A laboratory robot carries its battery in a holder that is drawn out downward by hand, and 5 holders a year are needed. Heights count from the underside of the lower of two plates, positions from the middle of the bays in both: 95.6 x 59 mm with 6.5 mm corners. The upper plate ends at 39 mm and a deck lies at 49.5 mm. Two M3 threads for thumb screws sit in the lower plate at (0, ±44). The pack is 90 x 50 x 41 mm, weighs 400 g and lies on foam squeezed to 2 mm, held by a strap 16 x 1.5 mm. Its balance socket, 4.5 x 13.5 mm, faces down at (36, -10) and must stay reachable. Its lead, two 3.6 mm wires side by side, leaves the long side toward +y at x = 37, 27.5 mm up. When the holder is drawn, the lead passes the lower plate through a notch in the bay's edge there, 9 mm wide and 8.5 mm deep.

Four newtons of battery ask little of the walls, so the shape follows from handling. I print the box in ABS, standing on its floor, with 2 mm walls.

Outside it is 94.6 x 58 mm, which slides through the bays with 0.5 mm on each side. The 3 mm floor spreads 3 mm beyond the walls and stops against the lower plate. Two rounded ears on it take the thumb screws.

Inside, the room is 54 mm wide for a 50 mm pack. Four ribs close the gap to 0.3 mm a side, and between them the strap has space to run down to two slots in the floor and round underneath. The walls end at 39 mm, level with the upper plate, and the pack stands 4 mm above them.

A 12 x 20 mm window frees the balance socket. The lead drops into a 9 mm notch that is open at the top, so the pack goes in with its plug already on.

The model, in build123d:

```python
"""Belly box. z = 0 lies midway between the two plates, 19.5 mm above the underside of the lower one."""

from build123d import *

PRINT_PLAY = 0.3
CLEAR = {2.5: 2.7, 3: 3.4, 5: 5.5}  # clearance holes
FLANGE_Z = 17
PLATE_T = 2.5
BATTERY = (90, 50, 41)
BATTERY_PLAY = 0.3
STRAP_W = 16
BELLY, BELLY_CORNER, BELLY_WALL, BELLY_RIM, BELLY_FLOOR = (94.6, 58), 6, 2, 3, 3
THUMB_SCREWS = [(0, 44), (0, -44)]
BELLY_EAR = 20
BALANCE_AT, WINDOW = (36, -10), (12, 20)  # the pack's balance socket faces down through a window
PACK_LEAD_X = 37
PACK_LEAD_Z = 8
LEAD_NOTCH_W = 9
BAY = [v + 1 for v in BELLY]
FLOOR_Z = -FLANGE_Z - PLATE_T

bottom, high = FLOOR_Z - BELLY_FLOOR, 2 * (FLANGE_Z + PLATE_T)
room = [v - 2 * BELLY_WALL for v in BELLY]
with BuildPart() as box:
    with BuildSketch(Plane.XY.offset(bottom)):
        RectangleRounded(*[v + 2 * BELLY_RIM for v in BELLY], BELLY_CORNER + BELLY_RIM)
        SlotCenterToCenter(2 * THUMB_SCREWS[0][1], BELLY_EAR, rotation=90)
    extrude(amount=BELLY_FLOOR)
    with BuildSketch(Plane.XY.offset(FLOOR_Z)):
        RectangleRounded(*BELLY, BELLY_CORNER)
    extrude(amount=high)
    chamfer(box.faces().sort_by(Axis.Z)[0].edges() + box.faces().sort_by(Axis.Z)[-1].edges(), 0.5)
    with BuildSketch(Plane.XY.offset(FLOOR_Z)):  # ribs hold the battery and leave room for its strap
        RectangleRounded(*room, BELLY_CORNER - BELLY_WALL)
        with GridLocations(BATTERY[0] * 2 / 3, room[1], 2, 2):
            Rectangle(3, room[1] - BATTERY[1] - 2 * BATTERY_PLAY, mode=Mode.SUBTRACT)
    extrude(amount=high, mode=Mode.SUBTRACT)
    with BuildSketch(Plane.XY.offset(bottom)):
        with Locations(*THUMB_SCREWS):
            Circle(CLEAR[3] / 2)
        with Locations(BALANCE_AT):
            RectangleRounded(*WINDOW, 2)
        with GridLocations(0, (BATTERY[1] + room[1]) / 2, 1, 2):
            Rectangle(STRAP_W + PRINT_PLAY, (room[1] - BATTERY[1]) / 2)
    extrude(amount=BELLY_FLOOR, mode=Mode.SUBTRACT)
    with BuildSketch(Plane.XZ.offset(-BATTERY[1] / 2)):  # the pack's lead drops into this notch
        with Locations((PACK_LEAD_X, PACK_LEAD_Z - LEAD_NOTCH_W / 2)):
            RectangleRounded(LEAD_NOTCH_W, high, 2, align=(Align.CENTER, Align.MIN))
    extrude(amount=(BATTERY[1] - BAY[1]) / 2, mode=Mode.SUBTRACT)

result = box.part
```
